Our vehicle radio has to show its model, serial number, band, power and approval marks on the right side of the body, readable when it is in its bracket. That takes about 1,000 mm² of print. The place is a painted metal face, flat from 25 to 54 mm above the underside and from 190 to 325 mm behind the front. It gets spray, dust, greasy hands and wiping, at -30 to 50 °C outside air, and the metal can run some 20 °C warmer. The marking must last as long as the radio. Serial numbers differ, and we build 10,000 radios a year.

Serial numbers change with every radio, so the text goes on a printed film and not into the metal. Polyester (PET) stands the wiping and the warm wall, where paper would not.

The label is 45 x 26. With a 1 mm border that leaves 43 x 24 = 1,032 mm² for print. The 26 fits the 29 mm flat, so no edge has to bend round the body's corner and peel from there.

The film is 0.2 thick and self-adhesive. Its corners have a 1 mm radius, because a sharp corner is the first to lift under a cloth. A steel-rule die cuts the plain outline after printing.

The part in CadQuery (millimetres):

```python
"""Rating label."""

import cadquery as cq

LABEL = 0.2
RATING_LABEL = (45, 26)

RATING = dict(size=(*RATING_LABEL, LABEL), r=1)


def plate(size, r):
    """A flat piece with rounded corners."""
    return (
        cq.Workplane("XY")
        .box(*size, centered=(True, True, False))
        .edges("|Z")
        .fillet(r)
    )


result = plate(**RATING)
```
